Fine wire is wound directly round each tooth of a servo motor's stator. At the tooth's front end something must keep it off the steel and hold the coil in shape.

- Tooth, measured from the motor's axis: 3 mm wide from 11.4 to 15.3 mm. Its shoe is 4.6 mm wide up to 10.8 mm, then narrows to the tooth at 11.4. The yoke runs out to 17.5 mm and has a 1 mm hole at 16.3.
- Insulating film on both flanks stands 1.5 mm beyond the steel and must lap this part.
- Coil: 56 turns of 0.265 mm wire, wound under tension, later cast in resin.
- Room: from 10.5 mm, the stator's bore, to 17 mm from the axis, and within 15° to either side of the tooth's middle, as each of the twelve teeth carries this part. Up to 4 mm beyond the steel, or 5.5 mm between radii of 11.9 and 16.4 mm.
- 1500 V AC test to earth.
- 1.2 million a year.

The wire needs a rounded bridge over the tooth's end and a wall on each side of the coil. One PBT-GF30 moulding gives both. It parts on the face that lies on the steel, so no slide is needed.

The saddle is as wide as the tooth and 2.1 mm high. Its lower 1.5 mm is straight for the film to lap, and the top corners have a 0.6 mm radius so that the wire is not kinked. The cheeks stand 3.5 mm high, 5.4 mm wide toward the rotor and 7.4 mm toward the yoke, where the coil is deeper. A narrow pillar on the outer cheek rises to 4.7 mm.

Winding tension would tip a loose part. A 0.9 mm peg enters the yoke's hole, and two ears reach 1.4 mm down beside and behind the shoe with 0.04 mm of play. The outer cheek ends at a 16.8 mm radius, inside the room given.

The model, in FreeCAD:

```python
"""Tooth insulator."""

from math import radians, tan
import FreeCAD as App
import Part
from FreeCAD import Vector

LEAD_IN = 0.3
MOULD_DRAFT = 0.7
TOOTH_W = 3
TIP_W = 4.6
TIP_X = 10.8
SLOT_IN_X = 11.4
SLOT_OUT_X = 15.3
PEG_X = 16.3
PEG_D = 0.9
PEG_L = 1.4
EAR_PLAY = 0.04
LINER_LAP = 1.5
SADDLE_R, CHEEK_H, CHEEK_T, CHEEK_WIDTHS = 0.6, 3.5, 0.85, (5.4, 7.4)
SADDLE_H = LINER_LAP + SADDLE_R
CHEEK_OUT_R = 16.8
PILLAR_W = 2.2
PILLAR_H = 4.7


def slope(degrees):
    return tan(radians(degrees))


def drafted_block(x_min, x_max, width):
    wires = []
    for z in (0, CHEEK_H):
        inset = z * slope(MOULD_DRAFT)
        x0, x1, y = x_min + inset, x_max - inset, width / 2 - inset
        wires.append(Part.makePolygon([
            Vector(x0, -y, z), Vector(x1, -y, z), Vector(x1, y, z), Vector(x0, y, z), Vector(x0, -y, z)
        ]))
    return Part.makeLoft(wires, True, True)


outside = CHEEK_OUT_R

inner, ear, shoe = SLOT_IN_X - CHEEK_T, CHEEK_WIDTHS[0] / 2, TIP_W / 2 + EAR_PLAY
draft = CHEEK_H * slope(MOULD_DRAFT)

# the cone's seam is turned away from the cheek
rim = Part.makeCone(outside, outside - draft, CHEEK_H).rotated(Vector(0, 0, 0), Vector(0, 0, 1), 180)
outer_cheek = drafted_block(SLOT_OUT_X, SLOT_OUT_X + outside, CHEEK_WIDTHS[1]).common(rim)
inner_cheek = drafted_block(inner, SLOT_IN_X, CHEEK_WIDTHS[0])

pillar = Part.makeBox(CHEEK_T, PILLAR_W, PILLAR_H - CHEEK_H,
                      Vector(SLOT_OUT_X + draft, -PILLAR_W / 2, CHEEK_H))

saddle = Part.makeBox(SLOT_OUT_X - SLOT_IN_X + CHEEK_T, TOOTH_W, SADDLE_H,
                      Vector(SLOT_IN_X - CHEEK_T / 2, -TOOTH_W / 2, 0))
saddle = saddle.makeFillet(SADDLE_R, [
    e for e in saddle.Edges
    if e.BoundBox.ZMin > SADDLE_H / 2 and e.BoundBox.YLength < 0.01
])

ear_profile = Part.makePolygon([
    Vector(SLOT_IN_X, TOOTH_W / 2 + LEAD_IN, 0),
    Vector(SLOT_IN_X, ear, 0),
    Vector(inner, ear, 0),
    Vector(inner, shoe, 0),
    Vector(TIP_X + EAR_PLAY, shoe, 0),
    Vector(SLOT_IN_X, TOOTH_W / 2 + LEAD_IN, 0),
])
left_ear = Part.Face(ear_profile).extrude(Vector(0, 0, -PEG_L))
right_ear = left_ear.mirror(Vector(0, 0, 0), Vector(0, 1, 0))

peg = Part.makeCylinder(PEG_D / 2, PEG_L, Vector(PEG_X, 0, -PEG_L))

body = outer_cheek.multiFuse([inner_cheek, pillar, saddle, left_ear, right_ear, peg])

result = body.removeSplitter()
Part.show(result)
```
